A removable cover for a bench's back pad has a top panel, a flat lining underneath and a side wall between them. This part is the side wall's near half, from the middle of one end to the middle of the other.
- The pad is 888 mm long, 308 mm wide at the hinge end and 234 mm at the head end, with 22 mm corners.
- It is 60 mm high. Over the first 55 mm from the hinge end its top slopes up from 36 mm. A 120 mm radius blends the slope into the flat top.
- Its top edges are rounded to 7 mm.
- The top panel's sides hang down inside the wall to 22 mm above the pad's underside.
- The lining is 1 mm thick. A zip is sewn along the wall's lower edge.
- Sweat and wiping; indoor use. 2,000 a year.

The wall only bends one way, round the pad's plan, so it can be cut flat from 1 mm vinyl-coated cloth with a steel-rule die. The strip is about 1,160 mm long and needs no stretching.

That length includes 10 mm at each end, which laps under the other half. A strip of 1,140 mm would stop at the middle of each end, edge to edge with the other half, and leave nothing to sew the two halves together by. Only this half has the laps; the other one stops at the middle. Each lap steps in by the cloth's 1 mm and lies over the top panel's side, which it presses that much deeper into the pad's foam.

Its lower edge starts on top of the 1 mm lining. The upper edge is where I have a choice. I put the seam 8 mm in from the pad's top outline, just below the 7 mm rounding, so it lies on the flat side and not under the user. That makes the strip 51 mm high along the side.

Near the hinge end the edge follows the slope down, to about 27 mm above the pad's underside. The top panel hangs to 22 mm there, so some 5 mm of overlap remains for the stitching, the least anywhere on the strip.

The model, in CadQuery:

```python
"""Near border. X runs from the hinge axis, 49 mm before the pad's hinge end; Z runs up from the pad's underside."""

import cadquery as cq

VINYL = 1
SEAM_AT = 8
LAP = 10  # runs on under the other half at each end, to sew the two together
BACK_REAR, BACK_W, HEAD_W, BACK_H, BACK_RAMP, BACK_R = 937, 308, 234, 60, 55, 22
SEAT_W = 384
SEAT_H = 60
BACK_FRONT = 49
PAD_LOW = 36  # height of the pad's top at the hinge end


def back_plan():
    return cq.Workplane("XY").polyline([
        (BACK_FRONT, -BACK_W / 2),
        (BACK_REAR, -HEAD_W / 2),
        (BACK_REAR, HEAD_W / 2),
        (BACK_FRONT, BACK_W / 2),
    ]).close()


def side_view():
    """A border seen from the side: from the lining up to the seam."""
    front, rear, low = BACK_FRONT - BACK_RAMP / 2, BACK_REAR + 40, PAD_LOW - (BACK_H - PAD_LOW) / 2
    bottom = VINYL - SEAM_AT
    return (
        cq.Workplane("XZ")
        .polyline([(front, bottom), (rear, bottom), (rear, BACK_H), (BACK_FRONT + BACK_RAMP, BACK_H), (front, low)])
        .close()
        .offset2D(-SEAM_AT)
        .extrude(SEAT_W)
        .edges("|Y").edges(">Z").edges("<X")
        .fillet(120 - SEAM_AT)
    )


outer = back_plan().extrude(SEAT_H).edges("|Z").fillet(BACK_R)
inner = back_plan().offset2D(-VINYL).extrude(SEAT_H).edges("|Z").fillet(BACK_R - VINYL)

# the laps start 1 mm before the middle, where the cloth steps in by its thickness
laps = (
    cq.Workplane("XY")
    .pushPoints([(x, (LAP - VINYL) / 2) for x in (BACK_FRONT + 1.5 * VINYL, BACK_REAR - 1.5 * VINYL)])
    .rect(VINYL, LAP + VINYL)
    .extrude(SEAT_H)
    .intersect(side_view().translate((0, LAP, 0)))
)

# the half on the -Y side, with its laps
result = outer.cut(inner).intersect(side_view()).union(laps)
```
